The bowl houses a treat robot's portioning wheel; 50,000 a year, food-safe. Datum: wheel axis at the bowl's floor, y rearward, z up, mm.

- Wheel: 80.9 across at its foot, 82.3 at z 25.8; rests at z 21.2. Twelve pockets, radius 18.7 to 39.6, empty at the front.
- Motor below: face at z -7.5, holes (±17.5, 8), shaft tip z 2.5.
- Optical switch: stands at z 12, 11.2 ahead of the axis, screw (6, -9); its lead goes down. Keep it dry.
- Chute: face at z -8, screws (±21.5, -21.5), pegs (±21.5, -31.5).
- Lid: seats on an 89.4 x 99.4 rim, z 33.6 at the axis, rising 7° rearward; magnets 4 x 5 at (±13, -42.7). Two pips under it, 3.2 across and 0.5 high, centre it at (±15.5, 42.9). Its hinge tab, 15.5 wide, crosses the rear rim, underside at z 34.7.
- Hinge bracket: 22 wide, foot z 26.2, screws (±4.5, 45.7).
- Shell screws: (±34.8, -41.6, 11), (±37.4, 38.9, 23).
- Button arm to back up: (0, -47, 21).
- A paw presses 180 N on the rim's side.

Food above, electrics below: the floor has one opening, the drop hole, and it is nearly 2 mm wider than a pocket on each side so that kibble does not catch. In the middle a tower rises 12 mm, which keeps crumbs from the switch on top and the shaft inside, and carries a collar on which the wheel rests. The switch's lead leaves through a slot in the tower's top.

The bowl is moulded in ABS with 1.8 mm walls that open upward by 1°. It hangs from the shell on four ears, each between two webs. A paw at the side puts about 100 N on each near ear: 100 x 7/39 mm³ = 18 MPa, counting the webs alone.

The magnets go in from below and stop under a lip, so the lid's pull cannot draw them out. A ribbed shelf carries the hinge bracket. One rib under the front rim stands 0.3 mm behind the button's arm and takes the finger's push. Motor posts, chute bosses and pegs point straight down, in the mould's direction.

The model, in CadQuery:

```python
"""Feeder bowl, about the portioning wheel's axis. Heights count from the ground under the robot: the bowl's floor, the brief's z 0, is at z 70.
Places taken from the robot (lid, hinge, lens, chute, shell screws) count y from its drive axle, 18.5 ahead of the wheel's axis."""

import math
import cadquery as cq

WALL = 2.0
DRAFT = 1.0
RIB_DRAFT = 0.75
RIB = 1.2
GAP = 0.3
GLUE = 0.1
PLAY = 0.2  # of a slip fit: twice what a moulding strays
BOSS_D, PILOT_D, CLEAR_D = 5.4, 2.1, 2.9  # for 2.6 mm thread-forming screws
SMALL_BOSS_D, SMALL_PILOT_D, SMALL_CLEAR_D = 4.4, 1.6, 2.2  # for 2 mm thread-forming screws
LEAD_IN = 0.45  # chamfer of a lip or peg
LID_Y, LID_Z, LID_RAKE = 18.5, 106, 7
OPENING_A = 45
OPENING_B = 50
LID_A = OPENING_A - GAP
LID_B = OPENING_B - GAP
LID_SKIRT = 0.8
LINER_T = 1.6
SEAT_W = -LID_SKIRT - LINER_T
PIP_D, PIP_H, PIP_X, PIP_V = 3.2, 0.5, 15.5, 42.9
HINGE_V = 52.1
HINGE_W = -6.4
HINGE_L = 22
KNUCKLE_L = 15.5
STOP_AHEAD = 4.6
STOP_T = 4.3
BRACKET_SCREW_X = 4.5
MAGNET_D, MAGNET_X, MAGNET_V, MAGNET_DOT_D = 4, 13, -43.3, 3
RIM_MAGNET_H = 5
RIM_MAGNET_SUNK = 0.7
POCKETS = 12
POCKET_HUB_R = 20
POCKET_H = 27
POCKET_DRAFT = 3
POCKET_RIDGE = 1.2
BOWL_R, BOWL_WALL, BOWL_FLOOR_Z, BOWL_FOOT_Z = 41.2, 1.8, 70, 62
DROP_MORE = 1.5  # on each side, beyond a twelfth of the circle; with half a vane, the drop hole is nearly 2 wider than a pocket
DECK_R, DECK_Z = 17, 82  # the dry tower under the wheel's hub
SPINDLE_R, SPINDLE_COLLAR_Z = 4.5, 91.2
BOWL_EARS = [(42, 81), (134, 93)]  # angle from the nose, height of the ear's top
EAR_REACH, EAR_W, EAR_SLOT, EAR_WEB_H, EAR_RAKE = 7, 9.6, 6.4, 11, 30
BACKSTOP_T, BACKSTOP_LAP = 1, 3  # the bowl's rib behind the button, and how far it reaches below the end of the button's arm
STEPPER_Z = 62.5
STEPPER_OFFSET = 8
STEPPER_HOLES = 35
INDEX_R = 11.2
INDEX_EAR = (-2.2, 6)
INDEX_BOOT_L, INDEX_BOOT_W, INDEX_BOOT_R = 5.8, 3.4, 0.8  # its slot passes the lead's JST SH plug, 5 x 2.8
CHUTE_SCREW_X, CHUTE_SCREW_Y, CHUTE_PEG_Y = 21.5, -3, -13
LENS_Y, LENS_Z, LENS_RISE = -65.7, 61.4, 15
BUTTON_V = 35.2
PLATE_T = 1.8
SHELF_W = -26.5
SIDES = (-1, 1)


def sin(degrees):
    return math.sin(math.radians(degrees))


def cos(degrees):
    return math.cos(math.radians(degrees))


def tan(degrees):
    return math.tan(math.radians(degrees))


def position(location, x, y, z):
    """Where a point given in a location's own frame lies in the bowl's"""
    return (location * cq.Location((x, y, z))).toTuple()[0]


LID_SHUT = cq.Location((0, 0, LID_Z), (1, 0, 0), LID_RAKE)
FRONT = cq.Location((0, LENS_Y - LID_Y, LENS_Z), (1, 0, 0), 90 - LENS_RISE)


def post(x, y, foot, tip, d, draft=RIB_DRAFT):
    """A boss, or the hole that a core pin leaves: d across at its tip, wider toward its foot."""
    h, start, way = abs(tip - foot), cq.Vector(x, y, foot), cq.Vector(0, 0, tip - foot)
    if draft:
        return cq.Solid.makeCone(d / 2 + h * tan(draft), d / 2, h, start, way)
    return cq.Solid.makeCylinder(d / 2, h, start, way)


def pad(x, y, foot, tip, length, width, r=0.0):
    """A rib, block or pocket: length by width at its tip, wider toward its foot."""
    more = abs(tip - foot) * tan(RIB_DRAFT)
    base = cq.Workplane("XY", origin=(x, y, foot))
    if r:
        wide = cq.Sketch().rect(length + 2 * more, width + 2 * more).vertices().fillet(r + more)
        narrow = cq.Sketch().rect(length, width).vertices().fillet(r)
        return base.placeSketch(wide, narrow.moved(cq.Location((0, 0, tip - foot)))).loft(ruled=True)
    return (
        base.rect(length + 2 * more, width + 2 * more)
        .workplane(offset=tip - foot)
        .rect(length, width)
        .loft(ruled=True)
    )


def turned(points):
    """A profile of (radius, z), revolved about z."""
    return cq.Workplane("XZ").polyline(points).close().revolve(360, (0, 0), (0, 1))


def above(plane):
    """The room on the side of a plane that its normal points to"""
    return cq.Workplane(plane).rect(400, 400).extrude(200)


def pilot(x, y, mouth, floor, d=PILOT_D):
    """The cored hole of a thread-forming screw, d across in the middle of its grip, with its lead-in."""
    way = 1 if floor > mouth else -1
    core = post(x, y, mouth, floor, d - 2 * (abs(floor - mouth) - 1.5 * d) * tan(RIB_DRAFT))
    return cq.Workplane(obj=core).union(post(x, y, mouth, mouth + 0.3 * way, d, 45))


def peg(x, y, foot, tip, d):
    """A locating pin with its lead-in."""
    neck = tip - math.copysign(LEAD_IN, tip - foot)
    pin = cq.Workplane(obj=post(x, y, foot, neck, d, 0))
    return pin.union(post(x, y, neck, tip, d - 2 * LEAD_IN * tan(35), 35))


def both(x, y):
    return [(side * x, y) for side in SIDES]


def bowl_ear(angle):
    """Where an ear leaves the bowl's rim: origin on the rim's edge, x pointing outward."""
    facing = math.degrees(math.atan2(-cos(angle) / LID_B / cos(LID_RAKE), sin(angle) / LID_A))
    return cq.Location((LID_A * sin(angle), -LID_B * cos(LID_RAKE) * cos(angle), 0), (0, 0, 1), facing)


BOWL_SCREWS = [position(bowl_ear(side * angle), EAR_REACH, 0, z) for angle, z in BOWL_EARS for side in SIDES]
STEPPER_SCREWS = both(STEPPER_HOLES / 2, STEPPER_OFFSET)
CHUTE_SCREWS, CHUTE_PEGS = both(CHUTE_SCREW_X, CHUTE_SCREW_Y - LID_Y), both(CHUTE_SCREW_X, CHUTE_PEG_Y - LID_Y)
MAGNETS = both(MAGNET_X, MAGNET_V)
RIM_MAGNETS = [(x, y, z - RIM_MAGNET_SUNK) for x, y, z in (position(LID_SHUT, u, v, SEAT_W) for u, v in MAGNETS)]
PIPS = both(PIP_X, PIP_V)
SEAT = cq.Plane((0, 0, LID_Z + SEAT_W / cos(LID_RAKE)), (1, 0, 0), (0, -sin(LID_RAKE), cos(LID_RAKE)))
_, HINGE_Y, HINGE_Z = position(LID_SHUT, 0, HINGE_V, HINGE_W)
HINGE_FLOOR_Z = HINGE_Z - 7.8
BRACKET_Y, BRACKET_Z = HINGE_Y - STOP_AHEAD - STOP_T, HINGE_FLOOR_Z - WALL
BRACKET_SCREWS = both(BRACKET_SCREW_X, BRACKET_Y + STOP_T / 2)
INDEX = cq.Location((0, -INDEX_R, DECK_Z), (0, 0, 1), -90)  # in the feeder, x outward
INDEX_SCREW = position(INDEX, *INDEX_EAR, 0)[:2]
POCKET_FOOT_Z, POCKET_TOP_Z = BOWL_FLOOR_Z + GAP, BOWL_FLOOR_Z + POCKET_H
SHOULDER_Z = POCKET_TOP_Z - POCKET_RIDGE
POCKET_LEAN = (SHOULDER_Z - POCKET_FOOT_Z) * tan(POCKET_DRAFT)


def bowl_wall(z, more=0.0):
    return (BOWL_R + more + (z - BOWL_FLOOR_Z) * tan(DRAFT), z)


def ear_block(z, start, foot=0.0, width=EAR_W, draft=RIB_DRAFT):
    """The tapered block of the ear at z, from start outward, between foot under it and above the rim; in the ear's own frame"""
    low, high = z - foot, LID_Z + 12
    near, far = (width / 2 + (h - z) * tan(draft) for h in (low, high))
    return (
        cq.Workplane("YZ", origin=(start, 0, 0))
        .polyline([(-near, low), (near, low), (far, high), (-far, high)])
        .close()
        .extrude(EAR_REACH + 4 - start)
    )


def ear_room(z):
    """What lies above an ear and outside the rim"""
    rim = cq.Plane((-0.3, 0, z), (0, 1, 0), (cos(RIB_DRAFT), 0, sin(RIB_DRAFT)))
    return ear_block(z, -2).intersect(above(rim))


def ear_on_webs(z):
    """An ear between two webs, which carry a paw's weight from the rim and the bowl's wall"""
    rake = cq.Plane((EAR_REACH + 4, 0, z - WALL - 0.5), (0, 1, 0), (-sin(EAR_RAKE), 0, cos(EAR_RAKE)))
    plate = ear_block(z, -0.3, WALL).cut(above(cq.Plane((0, 0, z), (1, 0, 0), (0, 0, 1))))
    return (
        ear_block(z, -5.5, EAR_WEB_H)
        .intersect(above(rake))
        .cut(ear_block(z, -6, EAR_WEB_H, EAR_SLOT, -RIB_DRAFT))
        .union(plate)
    )


def hinge_pocket():
    """Room for the hinge's bracket behind the bowl's wall, and for the lid's tab in its rim"""
    bracket = pad(0, BRACKET_Y - PLAY + 12, LID_Z + 10, BRACKET_Z, HINGE_L + PLAY, 24)
    return bracket.union(pad(0, BOWL_R + 2, LID_Z + 10, HINGE_Z - 2.2, KNUCKLE_L + 2 * GAP, 10))


def hinge_shelf():
    """Two cheeks and the floor between them, which carry the bracket"""
    foot, near, far = BRACKET_Z - WALL, BOWL_R - 3, HINGE_Y + 5
    side = (
        cq.Workplane("YZ")
        .polyline([(near, foot), (far + 1, foot), (far + 1, BRACKET_Z + 1), (HINGE_Y - 5.5, HINGE_Z - 1),
                   (HINGE_Y - 5.7, LID_Z + 10), (near, LID_Z + 10)])
        .close()
        .extrude(HINGE_L, both=True)
    )
    shelf = pad(0, (near + far) / 2, LID_Z + 10, foot, HINGE_L + 2 * BOWL_WALL, far - near).intersect(side)
    for k in (-1, 0, 1):
        shelf = shelf.union(pad(2 * k * BRACKET_SCREW_X, BOWL_R + 3.5, foot, BRACKET_Z - 7, RIB, 7))
    return shelf


def drop_hole(more=0.0, z0=BOWL_FOOT_Z, z1=BOWL_FLOOR_Z):
    """A little wider than a pocket, and widening on the way down; more gives its wall."""
    lean, ends = -RIB_DRAFT if more else RIB_DRAFT, []
    for z in (z0, z1):
        m = more + (BOWL_FLOOR_Z - z) * tan(lean)
        near, far = POCKET_HUB_R - POCKET_LEAN - GAP - m, BOWL_R + 5
        near_side, far_side = (r * tan(180 / POCKETS) + DROP_MORE + m for r in (near, far))
        points = [(-near_side, -near), (-far_side, -far), (far_side, -far), (near_side, -near), (-near_side, -near)]
        end = cq.Sketch().polygon(points).vertices(">Y").fillet(2 + m)
        ends.append(end.moved(cq.Location((0, 0, z))))
    hole = cq.Workplane("XY").placeSketch(*ends).loft(ruled=True)
    return hole.intersect(post(0, 0, z0, z1, 2 * (BOWL_R + PLAY + more), lean))


def bowl_inside():
    """Section of the food's room, from the edge of the tower's top to the rim"""
    return [(DECK_R - 0.1, DECK_Z), (DECK_R + 0.1, BOWL_FLOOR_Z), bowl_wall(BOWL_FLOOR_Z), bowl_wall(LID_Z + 10), (0, LID_Z + 10)]


def button_backstop():
    """A rib under the rim, close behind the end of the button's arm, which takes the finger's push"""
    _, y, z = position(FRONT, 0, BUTTON_V + 3, SHELF_W - PLATE_T)
    length = -BOWL_R - y - GAP
    return pad(0, -BOWL_R - length / 2, LID_Z, z - BACKSTOP_LAP, BACKSTOP_T, length)


under, top, deck = BOWL_FLOOR_Z - BOWL_WALL, LID_Z + 10, DECK_Z - BOWL_WALL

bowl = turned([(0, deck), (DECK_R - BOWL_WALL - 0.1, deck), (DECK_R - BOWL_WALL + 0.1, under), bowl_wall(under, BOWL_WALL),
               bowl_wall(top, BOWL_WALL), (0, top)])
rim = cq.Workplane(SEAT).ellipse(LID_A, LID_B).val()
bowl = bowl.union(cq.Solid.extrudeLinear(rim, [], cq.Vector(0, 0, -BOWL_WALL)))
for angle, z in BOWL_EARS:
    for side in SIDES:
        place = bowl_ear(side * angle)
        bowl = bowl.union(ear_on_webs(z).val().moved(place)).cut(ear_room(z).val().moved(place))
bowl = bowl.union(hinge_shelf()).union(button_backstop())
for x, y, z in RIM_MAGNETS:
    bowl = bowl.union(post(x, y, top, z - RIM_MAGNET_H, MAGNET_D + 2.4))
bowl = bowl.cut(above(SEAT))
for x, y, z in RIM_MAGNETS:
    bowl = bowl.cut(post(x, y, top, z, MAGNET_DOT_D, 0))
for u, v in PIPS:
    pip = cq.Solid.makeCone(PIP_D / 2 - PIP_H, PIP_D / 2 + GAP, PIP_H + GAP)
    bowl = bowl.cut(pip.moved(LID_SHUT * cq.Location((u, v, SEAT_W - PIP_H - GAP / 2))))
bowl = bowl.cut(turned([(0, deck), (SPINDLE_R + 0.3, deck), (SPINDLE_R + 0.45, SPINDLE_COLLAR_Z), (SPINDLE_R + 1.7, SPINDLE_COLLAR_Z),
                        (SPINDLE_R + 1.85, DECK_Z), *bowl_inside()]))
bowl = bowl.cut(hinge_pocket())
for x, y in BRACKET_SCREWS:
    bowl = bowl.cut(post(x, y, BRACKET_Z, BRACKET_Z - WALL, SMALL_CLEAR_D, 0))
bowl = bowl.union(drop_hole(1.5, z1=under)).cut(drop_hole())

# The rim's magnets go in from below, up a flute in the wall, and stop under a lip
for x, y, z in RIM_MAGNETS:
    bowl = bowl.cut(post(x, y, z - RIM_MAGNET_H, z, MAGNET_D + GLUE, 0))
    bowl = bowl.cut(post(x, y, BOWL_FOOT_Z, z - RIM_MAGNET_H, MAGNET_D + GLUE, 0.5))

for x, y in STEPPER_SCREWS:
    bowl = (
        bowl.union(post(x, y, under, STEPPER_Z, BOSS_D + 0.6))
        .union(post(x, y, STEPPER_Z, STEPPER_Z - 0.7, 3.9, 0))
        .cut(post(x, y, STEPPER_Z - 0.7, under + 0.6, 2.3, 0))
    )
for x, y in CHUTE_SCREWS:
    bowl = bowl.union(post(x, y, under, BOWL_FOOT_Z, BOSS_D)).cut(pilot(x, y, BOWL_FOOT_Z, under + 0.6))
for x, y in CHUTE_PEGS:
    bowl = bowl.union(post(x, y, under, BOWL_FOOT_Z, CLEAR_D + 0.6))
    bowl = bowl.union(peg(x, y, BOWL_FOOT_Z, BOWL_FOOT_Z - BOWL_WALL - 0.8, CLEAR_D - 0.1 - PLAY))
bowl = bowl.union(post(*INDEX_SCREW, deck, DECK_Z - 6, SMALL_BOSS_D))
bowl = bowl.cut(pilot(*INDEX_SCREW, DECK_Z, DECK_Z - 5, SMALL_PILOT_D))
bowl = bowl.cut(pad(0, -INDEX_R, DECK_Z, deck, INDEX_BOOT_W + PLAY, INDEX_BOOT_L + PLAY, INDEX_BOOT_R))
for x, y, z in BOWL_SCREWS:
    bowl = bowl.cut(post(x, y, z, z - WALL, CLEAR_D, 0))

result = bowl
```
